Behind a panelboard's front trim, on the door's hinge side, this part closes the recess and carries three clamp screws that only an open door reveals. In mm: X from the centreline, Y from mid-height, depth from the trim's back.

- Trim opening: edge at X 127.5. The shut door's edge is at X 126, its back at depth 0; it must not touch this part, or the hinges bind.
- End pieces close the recess at Y ±376.5.
- The inner front plate lies at depth 29.5; its 8 mm screw heads are at X 85.5.
- M5 clamp screws at X 112.5, Y -340, 70 and 340, slide 10 inward. They have 10 mm washers, and 8 mm spacers to their bars.
- Bar tails, 14 × 2.5, slide along X with their fronts at depth 18.5.
- Hinge leaves, 54 wide at Y ±280, swing through from X 106 outward. Fixed knuckles start at X 141.
- Indoors; 12,000 a year.

The section is the same along all 752 mm, so I punch the openings in flat coil and roll form it. It is 1.5 mm DC01 steel, spot welded to the trim and powder coated with it.

From the trim inward it has four parts:

- A flange for the welds, ending at X 140, 1 mm short of the hinge knuckles.
- A step down beside the door. Its rounded bend backs the door gap but stays 0.9 mm clear of the door.
- A shelf 9 mm deep for the clamp screws. Head and washer are 4.3 mm high, so the door shuts over them.
- A wall at X 93.5, which passes the inner plate's screw heads by 4 mm and stops 1.5 mm short of that plate.

Slots of 15.3 × 5.3 mm give the screws their 10 mm of travel. Openings of 14.5 × 2.8 mm in the wall guide the bars' tails and keep them from turning with the screws. Two notches 58 mm long leave 2 mm at each side of a hinge leaf.

The part in FreeCAD (millimetres):

```python
"""Hinge frame. It stays about 1 clear of the shut door, so that the hinges can't bind; the cranked leaves swing through its two notches."""

from math import cos, tan
import FreeCAD as App
import Part
from FreeCAD import Vector

SIDES = (-1, 1)
SHEET = 1.5
FRAME_OUTER = 140
FRAME_INNER = 93.5
FRAME_SHELF = 9
FRAME_REACH = 28
HINGE_STEP = 125.5
FRAME_HALF = 376
HINGE_YS = (-280, 280)
LEAF_WIDTH = 54
HINGE_NOTCH_X = 104.5
CLAMP_YS = (-340, 70, 340)
CLAMP_SCREW_X = 112.5
CLAMP_TRAVEL = 10
CLAMP_SLOT = 5.3
CLAMP_THICK = 2.5
CLAMP_TAIL = 14
SPACER_LENGTH = 8
CLAMP_SET = FRAME_SHELF + SHEET + SPACER_LENGTH


def strip(points, thick, radius):
    """Section of a folded sheet: points is its middle line in XZ, radius the inside of every bend."""
    ways = [(b - a).normalize() for a, b in zip(points, points[1:])]
    lefts = [Vector(-way.z, 0, way.x) * (thick / 2) for way in ways]
    middle = radius + thick / 2
    outlines = []
    for side in SIDES:
        edges = []
        here = points[0] + lefts[0] * side
        for k, corner in enumerate(points[1:-1]):
            half = ways[k].getAngle(ways[k + 1]) / 2
            setback = middle * tan(half)
            centre = corner + (ways[k + 1] - ways[k]).normalize() * (middle / cos(half))
            start = corner - ways[k] * setback + lefts[k] * side
            edges.append(Part.makeLine(here, start))
            here = corner + ways[k + 1] * setback + lefts[k + 1] * side
            top = centre + (corner - centre).normalize() * (start - centre).Length
            edges.append(Part.Arc(start, top, here).toShape())
        edges.append(Part.makeLine(here, points[-1] + lefts[-1] * side))
        outlines.append(edges)
    right, left = outlines
    first, last = [Part.makeLine(points[k] - lefts[k], points[k] + lefts[k]) for k in (0, -1)]
    return Part.Face(Part.Wire(right + [last] + left[::-1] + [first]))


def slot(x0, x1, y, width):
    """Upright cutter for a slot with its end centres at x0 and x1, through the whole frame."""
    r = width / 2
    z = -FRAME_REACH - 1
    a, b = Vector(x0, y - r, z), Vector(x1, y - r, z)
    c, d = Vector(x1, y + r, z), Vector(x0, y + r, z)
    outline = Part.Wire([
        Part.makeLine(a, b),
        Part.Arc(b, Vector(x1 + r, y, z), c).toShape(),
        Part.makeLine(c, d),
        Part.Arc(d, Vector(x0 - r, y, z), a).toShape(),
    ])
    return Part.Face(outline).extrude(Vector(0, 0, FRAME_REACH + 2))


def side_frame(step):
    """Shelf for the clamp screws and wall down to the dead front; spot welded to the trim."""
    mid = SHEET / 2
    path = [(FRAME_OUTER, -mid), (step + mid, -mid), (step + mid, -FRAME_SHELF - mid), (FRAME_INNER + mid, -FRAME_SHELF - mid), (FRAME_INNER + mid, -FRAME_REACH)]
    section = strip([Vector(x, -FRAME_HALF, z) for x, z in path], SHEET, SHEET)
    frame = section.extrude(Vector(0, 2 * FRAME_HALF, 0))

    cutters = []
    for y in CLAMP_YS:
        cutters.append(slot(CLAMP_SCREW_X - CLAMP_TRAVEL, CLAMP_SCREW_X, y, CLAMP_SLOT))
        guide_width = CLAMP_TAIL + 0.5
        guide_height = CLAMP_THICK + 0.3
        corner = Vector(FRAME_INNER - 1, y - guide_width / 2, -CLAMP_SET - guide_height)
        cutters.append(Part.makeBox(SHEET + 2, guide_width, guide_height, corner))
    return frame.cut(cutters)


notches = []
for y in HINGE_YS:
    corner = Vector(HINGE_NOTCH_X, y - LEAF_WIDTH / 2 - 2, -FRAME_REACH - 1)
    notches.append(Part.makeBox(FRAME_OUTER - HINGE_NOTCH_X + 1, LEAF_WIDTH + 4, FRAME_REACH + 2, corner))

result = side_frame(HINGE_STEP).cut(notches).removeSplitter()
Part.show(result)
```
